This arm closes and opens one pole of a 16 A circuit breaker. A fault may let 70,000 A²s through it.

Datum is its pivot, a 2.0 mm pin, with the arm closed and pointing rearward.
- Fixed contact: a flat 4 x 4 mm face, centred 15.9 behind and 3.6 below.
- Contact spring: a 0.9 mm wire pressing down on the upper edge, 7 behind, at 2 mm height.
- Stop, contacts open: a 3 mm peg on the carrier, 5.7 from the pivot, 61 degrees above the arm's forward direction.
- Braid: ends in a pad 4 x 3 x 1 mm, resistance-welded to the upper edge 13 behind, crossing the arm at 60 degrees. It must not stand proud.
- Striker: a 1.4 mm rod hits the lower edge 5 to 7 behind.

The side space at the pivot is 1.8 mm. Contact force is about 5 N. Number needed: 1,500,000 a year.

Everything acts in one plane, so the arm can be a flat blank: copper, 1.5 mm thick, pierced, blanked and silver plated. That leaves 0.15 mm each side at the pivot.

The nose is crowned by 0.3 mm, so it meets the flat fixed contact in one place. The striker meets the lower edge 3.3 mm below the pivot.

The braid's pad sets the weakest section. Crossing a 1.5 mm edge at 60 degrees, a 3 mm pad takes 3 / sin 60° + 1.5 / tan 60° = 4.3 mm, so its seat is 4.4 long, and 1 deep to bring it flush. Under the seat at least 3.6 mm of height remains, or 5.4 mm². At 16 A that is 3 A/mm², and the fault's 70,000 A²s warms it by only about 12 K.

Ahead of the pivot a short tail rises to 7 mm radius. Its radial edge bears on the stop peg. Corners are rounded to 0.8 mm.

The part in FreeCAD (millimetres):

```python
"""Moving contact."""

import math
import FreeCAD as App
import Part
from FreeCAD import Vector

PLAY = 0.15
CONTACT_OPEN = 12.5
PIN_D = 2
CONTACT_T = 1.5
ANCHOR_R = 1.5
CONTACT_BACK = 2
PAD_T, PAD_SEAT = 1, 4.4  # the braid's end is compacted to a pad, 4 long and 3 wide, with a flared run-out
ARM_WELD = Vector(-13, CONTACT_BACK - PAD_T / 2, 0)


def polar(radius, angle):
    a = math.radians(angle)
    return Vector(radius * math.cos(a), radius * math.sin(a), 0)


def bearing(way):
    return math.degrees(math.atan2(way.y, way.x))


CONTACT_AT = polar(7, 139)
STOP_AT = polar(9, 100)
CONTACT_STOP = App.Rotation(Vector(0, 0, 1), CONTACT_OPEN).multVec(STOP_AT - CONTACT_AT)


def shape(corners, radius):
    """A face with the given corners, each rounded to the radius."""
    arcs = []
    for i, corner in enumerate(corners):
        back = (corners[i - 1] - corner).normalize()
        ahead = (corners[(i + 1) % len(corners)] - corner).normalize()
        half = back.getAngle(ahead) / 2
        inward = (back + ahead).normalize()
        reach = radius / math.tan(half)
        arcs.append((corner + back * reach,
                     corner + inward * (radius / math.sin(half) - radius),
                     corner + ahead * reach))
    edges = []
    for i, (start, middle, end) in enumerate(arcs):
        edges.append(Part.Arc(start, middle, end).toShape())
        edges.append(Part.LineSegment(end, arcs[(i + 1) % len(arcs)][0]).toShape())
    return Part.Face(Part.Wire(edges))


tail = bearing(CONTACT_STOP) - math.degrees(math.asin(ANCHOR_R / CONTACT_STOP.Length))
front, rear, floor = ARM_WELD.x + PAD_SEAT / 2, ARM_WELD.x - PAD_SEAT / 2, CONTACT_BACK - PAD_T
seat = [Vector(front + PAD_T, CONTACT_BACK, 0), Vector(front, floor, 0),
        Vector(rear, floor, 0), Vector(rear - PAD_T, CONTACT_BACK, 0)]
outline = shape([
    Vector(-19.8, CONTACT_BACK, 0),
    Vector(-17.4, -3.2, 0),
    Vector(-16, -3.5, 0),
    Vector(-14.6, -3.2, 0),
    Vector(-12, -2.6, 0),
    Vector(-6, -3.3, 0),
    Vector(2.2, -3.3, 0),
    polar(7, tail - 24),
    polar(7, tail),
    Vector(3.1 / math.tan(math.radians(tail)), 3.1, 0),
    Vector(-2.5, 3.1, 0),
    Vector(-4.5, CONTACT_BACK, 0),
    *seat,
], radius=0.8)
outline.translate(Vector(0, 0, -CONTACT_T / 2))
arm = outline.extrude(Vector(0, 0, CONTACT_T))
arm = arm.cut(Part.makeCylinder((PIN_D + PLAY) / 2, CONTACT_T + 2, Vector(0, 0, -CONTACT_T / 2 - 1)))

result = arm
Part.show(result)
```
